- Carries a prosthetic thumb and swings it 105° across the palm.
- Datum: the flange face of the driving spigot, 14 mm across, on the swing axis. Its neck, 4.02 mm thick and 4.2 mm tall, stands up from it and brings 0.9 N m.
- Top: a flanged bush, 5 mm outside and 3.3 mm long, turns on a pin; its 0.9 mm flange ends 42.5 mm up.
- A fixed peg at radius 5.3 mm, 2.6 mm wide, spans 20° between the centres of its round ends, from 310° to 330°, and reaches down to 39.9 mm. It must end the swing at -10° and 95°. Angles run anticlockwise seen from above; at a swing of 0° the thumb lies toward 180°.
- A magnet, 2 × 1 mm, has to pass under two sensors at the top, at radius 5.4 mm, 43° and 137°.
- Thumb: its knuckle is 20 mm out from the axis and 25.4 mm up. The thumb's block, 15 mm wide, ends 24 mm behind the knuckle, along a line that rises 12° inward. Its end has a tongue of 7.4 × 6.4 mm, 2 mm high, centred 1.8 mm below that line, with an M2.5 thread in its middle.
- The thumb's two leads cross to the far side through a silicone sleeve, 4.5 mm outside and 6 mm long.
- Load: 37.5 N at the thumb's pad, up to 3.0 N m at the block's end. 10 a year.

The block's end lies 3.5 mm beyond the swing axis, so a straight post between the two bearings would run through the thumb. The carrier is therefore a crank: a foot on the axis, a spine that passes behind the block, and a top plate that returns to the axis.

The spine is 6 mm thick and 15.5 mm wide behind the block. It is weakest at the pocket and hole for the thumb's screw, where about 54 mm³ of section modulus is left. There it sees 3000 / 54 = 56 MPa at the worst grip, which 6061 bears easily.

A pocket takes the block's tongue, so one M2.5 screw from behind is enough. A guard of 1.7 mm on each side covers the thumb's drive; each has four holes.

The foot is pressed on the spigot's neck, and a 1.5 mm cross pin carries the torque. In the top are the bush's seat, the magnet's hole and a curved groove, 3.1 mm wide, whose ends meet the peg.

It is milled from the solid: profile and guards from both sides, both ends along the swing axis, then the two leaning faces between the guards.

CAD program (CadQuery, mm):

```python
"""Thumb carrier. z runs up the swing axis and the thumb lies toward -x; the datum, the spigot's flange face, is at z = 3.6."""

import math
import cadquery as cq

SCREWS = {1.6: (3, 1.6, 1.5, 0.35, 1.8, 3.4), 2: (3.8, 2, 1.5, 0.4, 2.2, 4.3), 2.5: (4.5, 2.5, 2, 0.45, 2.8, 5), 3: (5.5, 3, 2.5, 0.5, 3.4, 6.2)}
SLOT_R = 2.05
FAR = 60  # past any face of a piece
FRAME_SLEEVE = (3.5, 4.5, 6)
SLEEVE_GRIP = 0.1
BLOCK_SEAT = -24
TONGUE = (7.4, 6.4)
TONGUE_Y = 1.8
TONGUE_R = 2.2
THUMB_TONGUE_H = 2
SPRING_PIN_D = 1.5
PIVOT_BUSH = (5, 3.3, 7, 0.9)  # diameter, length, flange diameter and thickness
SPIGOT_FLANGE = (14, 3.6)
SPIGOT_TOP = (4, 7.8)
SPIGOT_PIN_Z = 5.7
THUMB_PIVOT, THUMB_TILT = (-20, 29), 12
CARRIER_W, CARRIER_BACK, CARRIER_TOP, CARRIER_FOOT = 15.5, -30, (41, 45.2), (10, 8.3)
CARRIER_KNEE, CARRIER_KNEE_D, CARRIER_TOE, CARRIER_HEEL, CARRIER_REACH = 10.4, 9, (-4, 6.6), (5.2, 12, 3), -12
GUARD_T, GUARD_CHAMFER = 1.7, 0.5
GUARD = [(-12.6, 25.3, 3.5), (9.4, 30.4, 0.6), (10, 27.6, 0.6), (7.6, 27, 1.6), (8.1, 24, 1.5), (0.4, 11.4, 2), (-11, 8.9, 3.5), (-14, 21, 3)]
GUARD_HOLES, GUARD_HOLE_D = [(-8.5, 21.4), (-7.4, 16.2), (0.9, 23.4), (2, 18.2)], 2.5
THUMB_LEAD_Y = 8.1
SWING_STOP_R, SWING_STOP, SWING_PEG, SWING_GROOVE = 5.3, (310, 330), (2.6, 2.9), (3.1, 2.2)  # the fixed peg in a groove of the carrier: angles; width and height; width and depth
MAGNET_R, MAGNET_ANGLE, MAGNET = 5.4, 42, (2, 1)
SWING_RANGE = (-10, 95)
STOP_PLAY = 0.2  # degrees past each end of the swing


def outline(*corners):
    """A closed outline through (u, v) or (u, v, corner radius)."""
    points = [c[:2] for c in corners]
    turning = sum(a[0] * b[1] - a[1] * b[0] for a, b in zip(points, points[1:] + points[:1]))
    if turning < 0:
        points.reverse()
    flat = cq.Sketch().polygon(points + points[:1])
    for u, v, radius in (c for c in corners if len(c) == 3):
        flat = flat.vertices(cq.selectors.NearestToPointSelector((u, v, 0))).fillet(radius).reset()
    return flat


def oblong(u0, u1, v0, v1, radius):
    """A rounded rectangle by its edges."""
    middle = ((u0 + u1) / 2, (v0 + v1) / 2)
    return cq.Sketch().push([middle]).rect(u1 - u0, v1 - v0).reset().vertices().fillet(radius).reset()


def polar(radius, angle):
    return radius * math.cos(math.radians(angle)), radius * math.sin(math.radians(angle))


def arc_slot(workplane, radius, width, first, last):
    """A slot round the origin, between the angles of its two end centres."""
    inner, outer, middle = radius - width / 2, radius + width / 2, (first + last) / 2
    return (
        workplane.moveTo(*polar(outer, first))
        .threePointArc(polar(outer, middle), polar(outer, last))
        .tangentArcPoint(polar(inner, last), relative=False)
        .threePointArc(polar(inner, middle), polar(inner, first))
        .tangentArcPoint(polar(outer, first), relative=False)
        .close()
    )


def sleeve_hole(sleeve):
    return sleeve[1] - SLEEVE_GRIP


THUMB_BLOCK = cq.Plane(
    origin=(THUMB_PIVOT[0], 0, THUMB_PIVOT[1]),
    xDir=(0, 1, 0),
    normal=(-math.cos(math.radians(THUMB_TILT)), 0, -math.sin(math.radians(THUMB_TILT))),
)


def on_carrier(y, z):
    """A point of the thumb block's side view, as (x, z) of the carrier."""
    spot = THUMB_BLOCK.toWorldCoords((0, y, z))
    return spot.x, spot.z


def tongue(play=0):
    width, depth = TONGUE
    return oblong(-(width + play) / 2, (width + play) / 2, TONGUE_Y - depth / 2, TONGUE_Y + depth / 2 + play, TONGUE_R - 2 * play)


KNEE = on_carrier(CARRIER_KNEE, BLOCK_SEAT)
RUN, RISE = KNEE[0] - CARRIER_TOE[0], KNEE[1] - CARRIER_TOE[1]
SLANT = cq.Plane(origin=(KNEE[0], 0, KNEE[1]), xDir=(RUN, 0, RISE), normal=(-RISE, 0, RUN))  # z stands on the face that clears the thumb's drive, and x runs up it


def make_thumb_carrier():
    (low, top), foot, toe = CARRIER_TOP, SPIGOT_FLANGE[1], CARRIER_TOE[0]
    half, (foot_w, foot_top) = CARRIER_W / 2, CARRIER_FOOT
    spine = [(toe, foot), (CARRIER_HEEL[0], foot), CARRIER_HEEL, (*on_carrier(CARRIER_KNEE + 1, CARRIER_BACK), 4), on_carrier(CARRIER_REACH, CARRIER_BACK), on_carrier(CARRIER_REACH, BLOCK_SEAT), KNEE, CARRIER_TOE]
    shorter = math.degrees((SWING_GROOVE[0] - SWING_PEG[0]) / 2 / SWING_STOP_R) - STOP_PLAY  # the groove's round ends are wider than the peg's

    # spine, pivot head and knee
    carrier = (
        cq.Workplane("XZ")
        .placeSketch(outline(*spine))
        .extrude(half, both=True)
        .intersect(cq.Workplane("XY").box(2 * FAR, 2 * FAR, top, centered=(True, True, False)))
    )
    head = (
        cq.Workplane("XY", origin=(0, 0, low))
        .moveTo(0, -half)
        .lineTo(4, -half)
        .lineTo(4, half)
        .lineTo(0, half)
        .threePointArc((-half, 0), (0, -half))
        .close()
        .extrude(top - low)
    )
    knee = cq.Workplane("XZ").pushPoints([KNEE]).circle(CARRIER_KNEE_D / 2).extrude(half, both=True)
    carrier = carrier.union(head).union(knee)

    # room for the thumb block and its drive
    seat = cq.Workplane(THUMB_BLOCK).workplane(offset=BLOCK_SEAT)
    carrier = carrier.cut(seat.placeSketch(oblong(-half, half, 0, CARRIER_KNEE, SLOT_R)).extrude(-BLOCK_SEAT))
    carrier = carrier.cut(cq.Workplane(SLANT).placeSketch(oblong(-FAR, 0, -half, half, SLOT_R)).extrude(FAR))

    # narrow foot
    beside = (foot_w + FAR) / 2
    carrier = carrier.cut(cq.Workplane("XY").pushPoints([(0, -beside), (0, beside)]).rect(2 * FAR, FAR).extrude(foot_top))

    # guards
    guard = (
        cq.Workplane("XZ", origin=(0, -half, 0))
        .placeSketch(outline(*GUARD))
        .extrude(GUARD_T)
        .faces("<Y")
        .edges()
        .chamfer(GUARD_CHAMFER)
    )
    carrier = carrier.union(guard).union(guard.mirror("XZ"))
    carrier = carrier.cut(cq.Workplane("XZ").pushPoints(GUARD_HOLES).circle(GUARD_HOLE_D / 2).extrude(FAR, both=True))

    # thumb block's tongue, screw and lead
    tongue_depth = THUMB_TONGUE_H + 0.3
    carrier = (
        carrier.cut(seat.placeSketch(tongue(0.1)).extrude(-tongue_depth))
        .cut(seat.pushPoints([(0, TONGUE_Y)]).circle(SCREWS[2.5][4] / 2).extrude(-FAR))
        .cut(seat.pushPoints([(0, THUMB_LEAD_Y)]).circle(sleeve_hole(FRAME_SLEEVE) / 2).extrude(-FAR))
    )

    # spigot and its pin
    carrier = carrier.cut(
        cq.Workplane("XY", origin=(0, 0, foot)).circle(SPIGOT_TOP[0] / 2).extrude(SPIGOT_TOP[1] - foot + 0.6)
    ).cut(
        cq.Workplane("XZ").pushPoints([(0, SPIGOT_PIN_Z)]).circle(SPRING_PIN_D / 2).extrude(FAR, both=True)
    )

    # pivot bush, swing groove and magnet
    bush = cq.Workplane("XY", origin=(0, 0, top)).circle(PIVOT_BUSH[0] / 2).extrude(-(top - low + 0.6))
    groove = arc_slot(
        cq.Workplane("XY", origin=(0, 0, top)),
        SWING_STOP_R,
        SWING_GROOVE[0],
        SWING_STOP[0] - SWING_RANGE[1] + shorter,
        SWING_STOP[1] - SWING_RANGE[0] - shorter,
    ).extrude(-SWING_GROOVE[1])
    magnet = (
        cq.Workplane("XY", origin=(0, 0, top))
        .pushPoints([polar(MAGNET_R, MAGNET_ANGLE)])
        .circle((MAGNET[0] + 0.1) / 2)
        .extrude(-(MAGNET[1] + 0.1))
    )
    return carrier.cut(bush).cut(groove).cut(magnet)


result = make_thumb_carrier()
```
